- Output of a planetary gear motor and front half of its carrier. Depths run back from the output face.
- Link: six M3 screws and three 3 mm dowels on a 24 mm circle, screws 30° to each side of a dowel; hollow spigot, 16 mm, in a recess 2 deep.
- Output bearing, 30 x 37 x 4: depth 1.3 to 5.3.
- Sun's bearing, 4 x 9 x 3.5: depth 2.2 to 5.7, fitted from the front.
- Three planets, tips 15.05 mm, on 5 mm pins 9.5 mm from the axis, midway between dowels. Their front shims touch at 6.2; the pins end at 19.1.
- Rear plate: three sockets between the planets, floors at 16.5, flanks of 7.98 mm radius about the pins, with M2.5 screws on a 23 mm circle.
- Ring gear round it: 33.1 mm bore.
- Stall 30.83 N m; 900 N across, 225 N along.
- 1,500 a year.

Flange and posts are one piece of 7075, so no joint lies between the link and the planets' front pin seats. Both bearing seats are turned in one chucking, which keeps sun and output on one axis. A 32 mm lip bears on the output bearing's inner ring.

The dowels can carry the whole stall torque: 30.83 / (3 × 0.012) = 856 N each, about 80 MPa on the hole. The M3 threads are blind, 4.2 mm deep, and the drill's point stops 0.75 mm short of the planets' side.

Three posts reach back between the planets, from 17 to 29.8 mm diameter. Pockets of 16 mm give each planet almost 0.5 mm of room. The posts' ends are chamfered to find their sockets, and are tapped M2.5.

The pins are pressed 3.1 mm deep. That is shallow, but the rear plate holds their other ends, so each seat here takes about 540 N.

The part in FreeCAD (millimetres):

```python
"""Output flange. The output face lies at z = 26.5 and the posts reach down from it, so a depth in the brief is 26.5 - z."""

import math
import FreeCAD as App
import Part
from FreeCAD import Vector

HEIGHT = 26.5
LEAD_IN = 0.3  # chamfer on seats, spigots and rims
EDGE = 0.2  # broken edge
DRILL_POINT = 140
OUTPUT_BEARING = (30, 37, 4, 2, 24)  # 6706-2RS, one at each end of the carrier, back to back
NOSE_BEARING = (4, 9, 3.5, 1.4, 7)  # 628/4-2Z, which holds the rotor along the axis
OUTPUT_SEAT = OUTPUT_BEARING[0] + 0.006  # k5
NOSE_HOUSING = NOSE_BEARING[1] - 0.008  # M6
ORBIT = 9.5
PLANETS = 3
PLANET_W = 9
PIN_D = 5
SHIM_T = 0.2
END_PLAY = 0.1
MOUNT_TOP = 25.5
FRONT_BEARING_Z = MOUNT_TOP - LEAD_IN - OUTPUT_BEARING[2]
FLANGE_D = 32
FLANGE_Z = 20.3  # its underside
RECESS_D, RECESS_DEPTH = 16, 2
OUTPUT_PCD, OUTPUT_THREAD, OUTPUT_MOUTH = 24, 3, 3.6
OUTPUT_DEPTH, OUTPUT_DRILL_DEPTH, OUTPUT_PITCH = 4.2, 5, 0.5  # blind, so that no screw reaches the planets
DOWEL_D, DOWEL_DEPTH, DOWEL_MOUTH = 3, 4, 3.9
POST_ANGLE = 180 / PLANETS  # posts and dowel holes lie midway between the planets
THREAD_ANGLE = 30  # to each side of a dowel hole
NOSE_TOP = HEIGHT - RECESS_DEPTH - EDGE
NOSE_Z = NOSE_TOP - NOSE_BEARING[2]
NOSE_LIP_D = 7.8
CARRIER_TOP = FLANGE_Z - PLANET_W - 2 * SHIM_T - END_PLAY
SOCKET_DEPTH = 0.8
POST_Z = CARRIER_TOP - SOCKET_DEPTH
POST_OUT_D, POST_IN_D, POST_R = 29.8, 17, 0.5
POCKET_D = 16  # room of a planet
PIN_DEPTH = 3.1  # in the flange; the carrier plate's holes go through, and take any length that the standard allows
PIN_TIGHT = PIN_D - 0.01
PIN_PILOT_D, PIN_PILOT_PAST = 4.8, 0.5  # the flat drill ahead of the pin holes' reamer
PILOT_D, PILOT_PAST = 2.7, 0.6  # the drill ahead of the dowel holes' reamer
SCREW_PCD = 23
SCREW_D = 2.5
SCREW_PITCH = 0.45
SCREW_THREAD_DEPTH, SCREW_DRILL_DEPTH = 5.8, 6.7

ORIGIN = Vector(0, 0, 0)
X_AXIS = Vector(1, 0, 0)
Z_AXIS = Vector(0, 0, 1)


def half_section(*corners):
    """A turned piece's section in the XZ plane, from (diameter, z) or (diameter, z, chamfer)."""
    sharp = [Vector(c[0] / 2, 0, c[1]) for c in corners]
    points = []
    for i, c in enumerate(corners):
        if len(c) == 3:
            for other in (sharp[i - 1], sharp[(i + 1) % len(sharp)]):
                points.append(sharp[i] + (other - sharp[i]).normalize() * c[2])
        else:
            points.append(sharp[i])
    return Part.Face(Part.makePolygon(points + points[:1]))


def polar(r, angle):
    return Vector(r * math.cos(math.radians(angle)), r * math.sin(math.radians(angle)), 0)


def short_arc(centre, start, end):
    middle = (start - centre) + (end - centre)
    middle.normalize()
    return Part.Arc(start, centre + middle * (start - centre).Length, end).toShape()


def post_outline():
    """One post's outline, on the +x axis, with its corners rounded."""
    reach = POCKET_D / 2 + POST_R
    flanks, outer, inner = [], [], []
    for side in (1, -1):
        pocket = polar(ORBIT, side * POST_ANGLE)
        corners, pocket_ends = [], []
        for wall, r, wall_ends in (
            (POST_OUT_D / 2, POST_OUT_D / 2 - POST_R, outer),
            (POST_IN_D / 2, POST_IN_D / 2 + POST_R, inner),
        ):
            from_pocket = math.degrees(math.acos((r**2 + ORBIT**2 - reach**2) / (2 * r * ORBIT)))
            centre = polar(r, side * (POST_ANGLE - from_pocket))
            on_wall = centre * (wall / r)
            on_pocket = pocket + (centre - pocket) * (POCKET_D / 2 / reach)
            corners.append(short_arc(centre, on_wall, on_pocket))
            wall_ends.append(on_wall)
            pocket_ends.append(on_pocket)
        flanks.append([corners[0], short_arc(pocket, *pocket_ends), corners[1]])
    edges = flanks[0] + [short_arc(ORIGIN, *inner)] + flanks[1][::-1] + [short_arc(ORIGIN, *outer)]
    return Part.Face(Part.Wire(edges))


def point_length(d):
    return d / 2 / math.tan(math.radians(DRILL_POINT / 2))


def drilled(d, mouth, depth, drill_d, drill_depth, point):
    """What a countersunk hole and the drill ahead of it take out from z = 0 down, with the drill's point."""
    corners = [(0, 0), (mouth, 0), (d, -(mouth - d) / 2), (d, -depth),
               (drill_d, -depth), (drill_d, -drill_depth), (0, -drill_depth - point)]
    return half_section(*corners).revolve(ORIGIN, Z_AXIS, 360)


def from_below(tool):
    return tool.rotated(ORIGIN, X_AXIS, 180)


def around(shape, r, z, start=0):
    """Copies of a shape at radius r and height z, one for each planet."""
    moved = shape.translated(Vector(r, 0, z))
    return [moved.rotated(ORIGIN, Z_AXIS, start + i * 360 / PLANETS) for i in range(PLANETS)]


seat, floor, lip = OUTPUT_SEAT, HEIGHT - RECESS_DEPTH, FRONT_BEARING_Z + OUTPUT_BEARING[2]
flange = half_section(
    (NOSE_LIP_D, FLANGE_Z), (POST_OUT_D, FLANGE_Z), (seat, FLANGE_Z + LEAD_IN), (seat, lip), (FLANGE_D, lip), (FLANGE_D, HEIGHT, EDGE),
    (RECESS_D, HEIGHT, LEAD_IN), (RECESS_D, floor), (NOSE_HOUSING, floor, LEAD_IN), (NOSE_HOUSING, NOSE_Z), (NOSE_LIP_D, NOSE_Z),
).revolve(ORIGIN, Z_AXIS, 360)

post = post_outline().extrude(Vector(0, 0, FLANGE_Z - POST_Z))
post = post.makeChamfer(LEAD_IN, [e for e in post.Edges if e.CenterOfMass.z < 0.01])  # into the sockets
flange = flange.multiFuse(around(post, 0, POST_Z, POST_ANGLE)).removeSplitter()

thread_drill_d = OUTPUT_THREAD - OUTPUT_PITCH
thread = drilled(OUTPUT_THREAD, OUTPUT_MOUTH, OUTPUT_DEPTH, thread_drill_d, OUTPUT_DRILL_DEPTH, point_length(thread_drill_d))
dowel = drilled(DOWEL_D, DOWEL_MOUTH, DOWEL_DEPTH, PILOT_D, DOWEL_DEPTH + PILOT_PAST, point_length(PILOT_D))
pin = from_below(drilled(PIN_TIGHT, PIN_D + 2 * LEAD_IN, PIN_DEPTH, PIN_PILOT_D, PIN_DEPTH + PIN_PILOT_PAST, 0))
screw_drill_d = SCREW_D - SCREW_PITCH
screw = from_below(drilled(SCREW_D, SCREW_D + 2 * EDGE, SCREW_THREAD_DEPTH, screw_drill_d, SCREW_DRILL_DEPTH, point_length(screw_drill_d)))

holes = []
for side in (-1, 1):
    holes += around(thread, OUTPUT_PCD / 2, HEIGHT, POST_ANGLE + side * THREAD_ANGLE)
holes += around(dowel, OUTPUT_PCD / 2, HEIGHT, POST_ANGLE)
holes += around(pin, ORBIT, FLANGE_Z)
holes += around(screw, SCREW_PCD / 2, POST_Z, POST_ANGLE)

result = flange.cut(holes)
Part.show(result)
```
